This is the middle section of a model-car servo's housing. It sits between a base and a gear cover and carries the motor's heat away. Datum: centre of the plan, lower face; y points to the lead end.

- The base below and the gear deck above, on which the cover sits, are 19 mm apart, clamped by four M2 screws (2.0 mm shank) at x ±7.4, y ±17.4.
- It passes a 41 × 20.5 mm chassis opening.
- The motor, 16 mm across, hangs upright at y −10.6. It gives off 2 W lasting, and 30 W for two seconds.
- Guides of both neighbours need 17.5 mm of clear width from y −4.05 to 15.15. Motor wires pass into this space.
- A 0.7 mm seal cord lies on each end face, 0.2 to 0.9 mm inside a 20 × 40 mm outline.
- The lead socket's neck is 9.8 mm wide and rises 4.8 mm from the lower face. Its two flanges, 1.2 mm apart, straddle the end wall. Silicone beds it in its notch, and the neck's underside, level with the lower face, carries the seal cord across.
- Spray, −10 to 50 °C; 20,000 a year.

Heat decides the material: aluminium 6063. Every opening but the socket notch runs straight through, so the part is an extrusion sawn to 19 mm, with its ends, cradle and notch milled, then anodised.

The cradle is 16.2 mm across, which leaves 0.1 mm of air round the motor. It opens 12.4 mm wide into a 17.8 mm bay, so the wires need no drilled passage.

The screw holes are 2.3 mm across. Each opens through a 1.3 mm slot into the main void, so the die needs no thin free-standing pins. The slot is narrower than the screw, which cannot leave its hole.

The bay walls are 1.1 mm thick. That supports the full width of the seal cord and leaves 0.1 mm of play between the socket's flanges. The notch is 10 × 4.9 mm, cut from the lower face.

The part in CadQuery (millimetres):

```python
"""Centre case, drawn where it stands in the servo: its lower face is at z = 3.8."""

import math
import cadquery as cq

WIDTH = 20
LENGTH = 40
BASE_H, SEAM, CASE_H, CASE_BEVEL = 3.3, 0.5, 19, 0.8
CASE_Z = BASE_H + SEAM
CASE_WALL = 1.1
SCREW_X, SCREW_Y = 7.4, 17.4
SCREWS = [(sx * SCREW_X, sy * SCREW_Y) for sx in (-1, 1) for sy in (-1, 1)]
SCREW_CLEAR = 2.3
# gears: module, teeth
MOTOR_PINION, FIRST_WHEEL = (0.3, 11), (0.3, 53)
THIRD_PINION, OUTPUT_WHEEL = (0.5, 11), (0.5, 33)


def pitch_r(gear):
    module, teeth = gear
    return module * teeth / 2


OUTPUT_Y = 10
MIDDLE_Y = OUTPUT_Y - pitch_r(OUTPUT_WHEEL) - pitch_r(THIRD_PINION)
MOTOR_Y = MIDDLE_Y - pitch_r(FIRST_WHEEL) - pitch_r(MOTOR_PINION)
CRADLE_D, CRADLE_GAP, BAY_Y, LOBE, PORT_SLOT = 16.2, 12.4, -4.2, 3.6, 1.3
NOTCH_W, NOTCH_H = 10, 4.9

# Bay, with lobes left standing round the upper screws and a gap down into the cradle
bay_x = WIDTH / 2 - CASE_WALL
bay_end = LENGTH / 2 - CASE_WALL
half_bay = [
    (CRADLE_GAP / 2, BAY_Y - LOBE),
    (CRADLE_GAP / 2, BAY_Y),
    (bay_x, BAY_Y),
    (bay_x, bay_end - LOBE),
    (bay_x - LOBE, bay_end - LOBE),
    (bay_x - LOBE, bay_end),
]
lobe_corners = cq.selectors.BoxSelector(
    (-bay_x + LOBE - 0.1, bay_end - LOBE - 0.1, CASE_Z),
    (bay_x - LOBE + 0.1, bay_end - LOBE + 0.1, CASE_Z + CASE_H),
)
bay = (
    cq.Workplane("XY", origin=(0, 0, CASE_Z))
    .polyline(half_bay + [(-x, y) for x, y in reversed(half_bay)])
    .close()
    .extrude(CASE_H)
)
bay = bay.edges(cq.selectors.StringSyntaxSelector("|Z") - lobe_corners).fillet(0.4)
bay = bay.edges("|Z").edges(lobe_corners).fillet(LOBE / 2)

# Motor cradle and screw holes
cradle = cq.Workplane("XY", origin=(0, MOTOR_Y, CASE_Z)).circle(CRADLE_D / 2).extrude(CASE_H)
screw_holes = (
    cq.Workplane("XY", origin=(0, 0, CASE_Z))
    .pushPoints(SCREWS)
    .circle(SCREW_CLEAR / 2)
    .extrude(CASE_H)
)

case = (
    cq.Workplane("XY", origin=(0, 0, CASE_Z))
    .box(WIDTH, LENGTH, CASE_H, centered=(True, True, False))
    .edges("|Z")
    .chamfer(CASE_BEVEL)
    .cut(bay.union(cradle))
    .cut(screw_holes)
)

# Slots that open the screw ports inwards
for x, y in SCREWS:
    angle = math.degrees(math.atan2(-y * SCREW_X / SCREW_Y, -x))
    slot = (
        cq.Workplane("XY")
        .box(LOBE, PORT_SLOT, CASE_H, centered=(False, True, False))
        .rotate((0, 0, 0), (0, 0, 1), angle)
        .translate((x, y, CASE_Z))
    )
    case = case.cut(slot)

# notch for the lead's socket
notch = cq.Workplane("XY", origin=(0, LENGTH / 2, CASE_Z)).box(
    NOTCH_W, 2 * CASE_WALL, NOTCH_H, centered=(True, True, False)
)

result = case.cut(notch)
```
